Design the pinion that drives a servo's output gear. It turns freely on a fixed, hardened 2 mm pin, in grease, at up to 175 rpm.

Heights are from its lower end, which rests on another gear's face. The output gear has 40 teeth of module 0.4, 20° pressure angle and shift -0.4, and lies from 0.1 to 4.1 mm at a centre distance of 11.1 mm. The ratio is 40:15. The pinion is driven by a wheel 2.5 mm thick, whose underside is at 4.55 mm. That wheel's bore is keyed to the pinion's own tooth form and measures 6.37 mm over its grooves. A fixed bush face at 7.65 mm limits the stack, which needs 0.2 mm of end play.

When the servo stalls, the pinion passes 0.75 N·m and, after a 12% loss to friction, its teeth push with 219 N. Yearly need: 100,000.

219 N on teeth of module 0.4 calls for hardened steel, so I choose 16MnCr5: turned, reamed, hobbed, then case-hardened and blackened.

The ratio gives 15 teeth. The centre distance is 0.1 mm over the standard 11 mm, and a shift of +0.65 takes that up while thickening the tooth roots. Such teeth become pointed, so their tips are cut back by 0.06 mm, to 7.2 mm across.

The teeth run the full length in one hobbing pass, and the top 2.9 mm is turned down to 6.4 mm. This stub keys the wheel through 15 short teeth and presses it by 0.03 mm to centre it. The step at 4.55 mm is the wheel's seat. A tapered end leads the stub in.

The length is 7.45 mm, which leaves the 0.2 mm of end play. The bore is 2.02 mm. With 1.75 mm of steel between bore and tooth roots, pressing on the wheel hardly closes it, so it needs no extra allowance.

CAD program (FreeCAD, mm):

```python
"""Third pinion."""

import math
import FreeCAD as App
import Part
from FreeCAD import Vector

DECK = 22.7
PRESSURE_ANGLE, BACKLASH, TIP_CUT = 20, 0.01, 0.15  # the pinions' tips are cut back by TIP_CUT modules, to leave a land
PINION_3 = (0.4, 15, 0.65, BACKLASH)


def tip_d(gear):
    return gear[0] * (gear[1] + 2 + 2 * gear[2] - (2 * TIP_CUT if gear[2] > 0 else 0))


def root_d(gear):
    return gear[0] * (gear[1] - 2.5 + 2 * gear[2])


CENTRE_PIN_D = 2
PIN_PLAY = 0.02
BORE_3 = CENTRE_PIN_D + PIN_PLAY
BUSH_PROUD = 0.1
GAP = 0.2
BREAK = 0.15
BORE_BREAK = 0.1
FACE_1, FACE_2, FACE_3, FACE_4 = 1, 1.6, 2.5, 4
STUB_3 = 6.4
STUB_PROUD = 0.1
TRAIN_PLAY, FACE_GAP = 0.2, 0.45  # every gear's end play between the cases, and the gap between faces that pass each other
GEAR_1_Z = DECK + 2 * BUSH_PROUD
WHEEL_1_Z = GEAR_1_Z + STUB_PROUD
WHEEL_2_Z = WHEEL_1_Z + FACE_1 + FACE_GAP
GEAR_3_Z = WHEEL_2_Z + FACE_2 + FACE_GAP
OUTPUT_TEETH_Z = GEAR_3_Z + TRAIN_PLAY / 2
OUTPUT_TEETH_TOP = OUTPUT_TEETH_Z + FACE_4
WHEEL_3_Z = OUTPUT_TEETH_TOP + FACE_GAP
TRAIN_TOP = WHEEL_3_Z + FACE_3 + 2 * GAP


def flank(gear, steps=4):
    """One involute flank from its foot to the tip, as (radius, degrees from the tooth's middle)."""
    module, teeth, shift, backlash = gear
    a = math.radians(PRESSURE_ANGLE)
    base = module * teeth / 2 * math.cos(a)
    half = (math.pi / 2 + 2 * shift * math.tan(a) - backlash / module) / teeth + math.tan(a) - a
    foot, tip = (math.sqrt(max(d * d / 4 / base ** 2 - 1, 0)) for d in (root_d(gear), tip_d(gear)))
    rolls = [foot + (tip - foot) * k / steps for k in range(steps + 1)]
    return [(base * math.hypot(1, t), math.degrees(half - t + math.atan(t))) for t in rolls]


def polar(radius, degrees):
    return Vector(radius * math.cos(math.radians(degrees)), radius * math.sin(math.radians(degrees)), 0)


def spline(points):
    curve = Part.BSplineCurve()
    curve.interpolate(points)
    return curve


def gear_outline(gear):
    """Involute teeth, the first one on +x."""
    side, pitch, root = flank(gear), 360 / gear[1], root_d(gear) / 2
    (foot, wide), (tip, narrow) = side[0], side[-1]
    curves = []
    for k in range(gear[1]):
        at = k * pitch
        if foot > root + 0.001:
            curves.append(Part.LineSegment(polar(root, at - wide), polar(foot, at - wide)))
        curves.append(spline([polar(r, at - a) for r, a in side]))
        curves.append(Part.Arc(polar(tip, at - narrow), polar(tip, at), polar(tip, at + narrow)))
        curves.append(spline([polar(r, at + a) for r, a in reversed(side)]))
        if foot > root + 0.001:
            curves.append(Part.LineSegment(polar(foot, at + wide), polar(root, at + wide)))
        curves.append(Part.Arc(polar(root, at + wide), polar(root, at + pitch / 2), polar(root, at + pitch - wide)))
    return Part.Face(Part.Wire([c.toShape() for c in curves]))


def circles(part, d, z):
    return [e for e in part.Edges if isinstance(e.Curve, Part.Circle)
            and abs(2 * e.Curve.Radius - d) < 0.002 and abs(e.Curve.Center.z - z) < 0.002]


gear = PINION_3
bore = BORE_3
length = TRAIN_TOP - GEAR_3_Z
stub = STUB_3
stub_l = TRAIN_TOP - WHEEL_3_Z

tip, lead = tip_d(gear) / 2 + 1, stub / 2 - BREAK
turned = [(lead, 0), (tip, 0), (tip, stub_l), (stub / 2, stub_l), (stub / 2, 2 * BREAK)]
part = gear_outline(gear).extrude(Vector(0, 0, length))

# drawn on -x, where there is a gap between teeth, so that the seam splits no tooth
points = [Vector(-r, 0, length - z) for r, z in turned]
profile = Part.Face(Part.makePolygon(points + points[:1]))
part = part.cut(profile.revolve(Vector(0, 0, 0), Vector(0, 0, 1), 360))

part = part.cut(Part.makeCylinder(bore / 2, length))
part = part.makeChamfer(BORE_BREAK, circles(part, bore, 0) + circles(part, bore, length))

result = part
Part.show(result)
```
